On a two-wheeled cart, a loose part on the axle must keep each wheel at its distance from the frame. The axle is a 15.9 mm steel bar. From the outer face of the frame's bracket to the end face of the wheel's bearing is 22 mm, and the wheel must keep a little end play. The bearing's end face is 36 mm across; the turning wheel hub begins 2 mm behind it and must not be touched. A side knock on the wheel sends 400 N through the part. It sees rain and road dirt, and comes off whenever a wheel is changed. With two on each cart, 1,200 are needed a year.

A plain sawn length of tube does this job. S235 tube of 22.2 mm outside diameter and 2.8 mm wall has a 16.6 mm bore, which slides over the axle with 0.75 mm of play. Its end stays well inside the bearing's 36 mm face, so it can't rub on the turning hub.

The length is 21.7 mm, which leaves 0.3 mm of the 22 mm gap as end play. The tube's section is 171 mm², so a 400 N knock gives only 2.3 MPa; a thinner wall would carry it too, but would give the bracket's painted face a narrower seat.

After sawing, the pieces are tumbled to remove burrs that would hold the ends off square, then zinc plated against rain. There is no turning.

The model, in OpenSCAD:

```openscad
// Wheel spacer.

$fn = 96;

IN = 25.4;
PLAY = 0.3;
BASE_W = 678;
TYRE_W = 100;
WHEEL_HUB = 90;
TYRE_GAP = 10;
WHEEL_X = (BASE_W + TYRE_W) / 2 + TYRE_GAP;
BRACKET_X = 332;
SPACER_D = 7 / 8 * IN;
SPACER_WALL = 2.8;
SPACER_L = WHEEL_X - WHEEL_HUB / 2 - BRACKET_X - PLAY;
bore = SPACER_D - 2 * SPACER_WALL;
outside = SPACER_D;
length = SPACER_L;

linear_extrude(height = length)
    difference() {
        circle(d = outside);
        circle(d = bore);
    }
```
